A solvent bottle is closed by this plug, which carries two 3.2 mm tubes straight through and an air valve. Taking the bottle's rim as zero, the flat rim runs from 27 to 35 mm across; a screw ring with thread crests at 35.6 mm presses down at 6 mm height with 290 N, and its 28.4 mm opening, which reaches up to 9 mm, must turn freely round the plug and lift it off. Three 1/4-28 UNF ports open upward, 8.5 mm from the axis at 0, 180 and 270 degrees, for 60 degree cone noses that reach 12.9 mm down with 7.5 mm of thread engaged. A bought FKM O-ring, 29 × 2.5 mm, is available to keep the seal loaded, but acetonitrile and methanol must not reach it. Nothing may leach into the solvent. Yearly need: 10,000.

PTFE meets the solvents without leaching, but it creeps and cannot be melt moulded. The plug is therefore turned from rod, and the O-ring supplies the lasting load.

A lip 0.5 mm thick covers the rim and shields the O-ring behind it. It is dished by 7 degrees, which leaves the groove 2.5 mm wide at the cord when free. Pressed flat, the groove is 2.0 mm wide and squeezes the cord by 20%. The lip's rounded root starts at 23.4 mm, inside the bottle's bore, so the lip can bend to follow the rim.

The flange is 34.6 mm across and lies inside the ring's thread crests. A 29 mm bead above the ring catches its opening by 0.3 mm a side.

Each port is threaded 10.5 mm deep, which leaves room below the engaged thread. A 5.5 mm drill goes on to 12 mm, where the 60 degree seat narrows from 4.8 mm to a 3.35 mm passage. That gives the tube 0.15 mm of play.

CAD program (CadQuery, mm):

```python
"""Core; heights from the screw ring's foot, which lies 20.5 mm below the bottle's rim when the lip is pressed flat."""

import cadquery as cq
from math import radians, tan

RING_H = 29.5
NECK_CREST_D = 35.6
SHOULDER_T = 3
SHOULDER_Z = RING_H - SHOULDER_T
CORE_D, CORE_TOP, CORE_EDGE_R = 28, 43.5, 1.5
BEAD_D, BEAD_W, BEAD_Z = 29, 1.6, 30.7
FLANGE_D, FLANGE_T = NECK_CREST_D - 1, 3.5  # turns inside the crests of the ring's thread
SEAL_BORE, SEAL_CORD = 29, 2.5  # O-ring, 80 Shore A
GROOVE_D, GROOVE_W = SEAL_BORE + 0.3, 0.8 * SEAL_CORD  # its width on the bottle, where 2 N m presses the lip flat
LIP_T = 0.5  # seals on the rim of the 38-430 neck
LIP_DISH = 7  # degrees; off the bottle the O-ring just fits, and the lip bears no load
LIP_ROOT_D, LIP_ROOT_R = 23.4, 0.5  # well inside the neck's bore, so the O-ring bears the load
LIP_SLOPE = tan(radians(LIP_DISH))
LIP_DROP = (FLANGE_D - LIP_ROOT_D) / 2 * LIP_SLOPE
GROOVE_TOP = SHOULDER_Z - FLANGE_T
GROOVE_BOTTOM = GROOVE_TOP - GROOVE_W
CORE_BOTTOM = GROOVE_BOTTOM - LIP_T
PORT_CIRCLE_R = 8.5
TUBE_PORTS, AIR_PORT = [(-PORT_CIRCLE_R, 0), (0, -PORT_CIRCLE_R)], (PORT_CIRCLE_R, 0)
PORTS = [*TUBE_PORTS, AIR_PORT]
UNF_D = 6.35
TAP_DRILL = 5.5
ENGAGED_L = 7.5  # full thread of a fitting or the valve in its port
PORT_THREAD_DEPTH = ENGAGED_L + 3  # with the tap's lead and the last quarter turn
PORT_DEPTH = PORT_THREAD_DEPTH + 1.5
SEAT_D, SEAT_ANGLE = 4.8, 60
TUBE_BORE = 3.35  # passes a 3.2 (1/8 inch) tube

core_r, flange_r, groove_r = CORE_D / 2, FLANGE_D / 2, GROOVE_D / 2
root_r, root_top = LIP_ROOT_D / 2, GROOVE_BOTTOM + 2 * LIP_ROOT_R
core = (
    cq.Workplane("XZ")
    .moveTo(core_r, BEAD_Z + BEAD_W / 2)
    .lineTo(core_r, CORE_TOP - CORE_EDGE_R)
    .tangentArcPoint((-CORE_EDGE_R, CORE_EDGE_R))
    .lineTo(0, CORE_TOP)
    .lineTo(0, CORE_BOTTOM)
    .lineTo(root_r, CORE_BOTTOM)
    .lineTo(flange_r, CORE_BOTTOM - LIP_DROP)
    .lineTo(flange_r, GROOVE_BOTTOM - LIP_DROP)
    .lineTo(root_r, GROOVE_BOTTOM)
    .threePointArc((root_r - LIP_ROOT_R, GROOVE_BOTTOM + LIP_ROOT_R), (root_r, root_top))
    .lineTo(groove_r, root_top)
    .lineTo(groove_r, GROOVE_TOP)
    .lineTo(flange_r, GROOVE_TOP)
    .lineTo(flange_r, SHOULDER_Z)
    .lineTo(core_r, SHOULDER_Z)
    .lineTo(core_r, BEAD_Z - BEAD_W / 2)
    .threePointArc((BEAD_D / 2, BEAD_Z), (core_r, BEAD_Z + BEAD_W / 2))
    .close()
    .revolve(360, (0, 0, 0), (0, 1, 0))
)

# Ports: thread, tap drill, cone seat and tube passage
core = (
    core.copyWorkplane(cq.Workplane("XY", origin=(0, 0, CORE_TOP)))
    .pushPoints(PORTS)
    .hole(UNF_D, PORT_THREAD_DEPTH)
    .pushPoints(PORTS)
    .hole(TAP_DRILL, PORT_DEPTH)
    .copyWorkplane(cq.Workplane("XY", origin=(0, 0, CORE_TOP - PORT_DEPTH)))
    .pushPoints(PORTS)
    .cskHole(TUBE_BORE, SEAT_D, SEAT_ANGLE)
)

result = core
```
